This fitting holds a vacuum gauge on top of a thin steel tube. Datum: centre of its upper face.

- Gauge: M14 × 1.5 male stem, at least 12 mm long, entering from above. It seals with its end face on a loose PTFE washer, 12 mm outside, 5.5 mm inside and 2 mm thick, which is dropped in first.
- Tube: 10 × 2 mm, 304, coming vertically from below; to be welded on, vacuum-tight.
- The fitter must be able to hold the fitting still while tightening the gauge, so that the tube isn't twisted.
- Passage between gauge and tube: at least 4 mm.
- Sideways knocks up to 150 N.
- Rough vacuum inside, 15 to 80 °C, no grease.
- One per machine, 40 machines a year.

Hexagon bar gives the spanner its grip without milling, so I saw a slug of 304, 19 mm across flats, and turn it to 21 mm length. The top corners are bevelled at 30 degrees.

The depths follow from the short stem. The washer's seat is 12.5 mm down, so its top lies at 10.5 mm. Full thread runs to 8.5 mm, then a relief of 14.5 mm diameter continues to 11.5 mm. The stem can therefore go 1 mm past the washer's top and squeeze it, and a 12 mm stem gets there before its shoulder lands. The seat is 12.5 mm wide, so the 12 mm washer drops through the thread and lies nearly centred.

Below, a 10.3 mm recess takes 4 mm of the tube and lines it up for welding. A 5.5 mm passage joins the two ends and leaves a shoulder for the tube to stop on.

CAD program (CadQuery, mm):

```python
"""Gauge socket. The origin is the centre of its lower face, 21 below the brief's datum; Z points up."""

from math import cos, radians, tan
import cadquery as cq

WELD_PLAY = 0.3  # round what is welded into a hole
SIPHON_D = 10
SOCKET_AF, SOCKET_H, CORNER_ANGLE = 19, 21, 30
GAUGE_THREAD = 14
GAUGE_THREAD_DEPTH, SEAT_DEPTH, SEAT_D = 8.5, 12.5, 12.5  # shallow enough for a 12 mm stem to squeeze the washer
RELIEF_D, RELIEF_W = 14.5, 3  # the full thread runs out here, so the stem can go 1 past the washer's top
SOCKET_GRIP, PASSAGE_D = 4, 5.5

corner_cone = cq.Workplane(
    obj=cq.Solid.makeCone(SOCKET_AF / 2 + SOCKET_H / tan(radians(CORNER_ANGLE)), SOCKET_AF / 2, SOCKET_H)
)
relief = (
    cq.Workplane("XY", origin=(0, 0, SOCKET_H - GAUGE_THREAD_DEPTH))
    .circle(RELIEF_D / 2)
    .extrude(-RELIEF_W)
)

socket = (
    cq.Workplane("XY")
    .polygon(6, SOCKET_AF / cos(radians(180 / 6)))
    .extrude(SOCKET_H)
    .intersect(corner_cone)
    .faces("<Z").workplane(origin=(0, 0, 0)).hole(SIPHON_D + WELD_PLAY, SOCKET_GRIP)
    .faces(">Z").workplane(origin=(0, 0, SOCKET_H)).hole(PASSAGE_D)
    .faces(">Z").workplane(origin=(0, 0, SOCKET_H)).hole(GAUGE_THREAD, GAUGE_THREAD_DEPTH)
    .faces(">Z").workplane(origin=(0, 0, SOCKET_H)).hole(SEAT_D, SEAT_DEPTH)
    .cut(relief)
)

result = socket
```
